A screw drive that slides a press is fixed to the outside of an upright box tube, 120 mm wide with 6 mm walls and 12 mm corner radii. This part gives the drive its mounting face, 12 mm off the tube. The drive's bearing housing is 70 mm square and centred on the screw. Four M6 screws on a 54 mm square hold it and reach 8 mm past its face. The 25 mm screw runs through into the tube by way of a 32 mm hole. Thrust along the screw reaches 9 kN in either direction. We fit 60 a year, indoors.

When the drive pushes the press away from the tube, its housing is forced off its seat and 9 kN hangs on four M6 screws, 2.25 kN each. The tube's 6 mm wall is too thin to give them their 8 mm of thread, so the threads go into a plate welded on the outside.

I use S355, 12 mm thick when finished, which gives the required offset. It is 90 mm wide. The tube's flat is 120 − 2 x 12 = 96 mm, so the plate lies flat and keeps 3 mm a side for the weld. The weld then spreads the thrust over more of the thin wall than the 70 mm housing would.

A 32 mm hole on the screw's axis matches the one in the tube and leaves 3.5 mm all round the screw. The plate reaches 45 mm below the axis and 100 mm above it. It is laser-cut from 15 mm plate. Welding tilts it a little, and the screw follows its outer face, so that face is milled down to 12 mm off the tube once it is welded. Its threads are then made through a jig, so they stay square to the finished frame.

The part in CadQuery (millimetres):

```python
"""Motor seat."""

import cadquery as cq

SEAT_T = 12
WIDTH_WAY = 32
WIDTH_HOLES = 54

seat = (
    cq.Workplane("XZ")
    .center(0, 27.5)
    .rect(90, 145)
    .extrude(-SEAT_T)
    .edges("|Y")
    .fillet(5)
    .faces("<Y")
    .workplane(origin=(0, 0, 0))
    .hole(WIDTH_WAY)
    .rarray(WIDTH_HOLES, WIDTH_HOLES, 2, 2)
    .hole(6)
)

result = seat
```
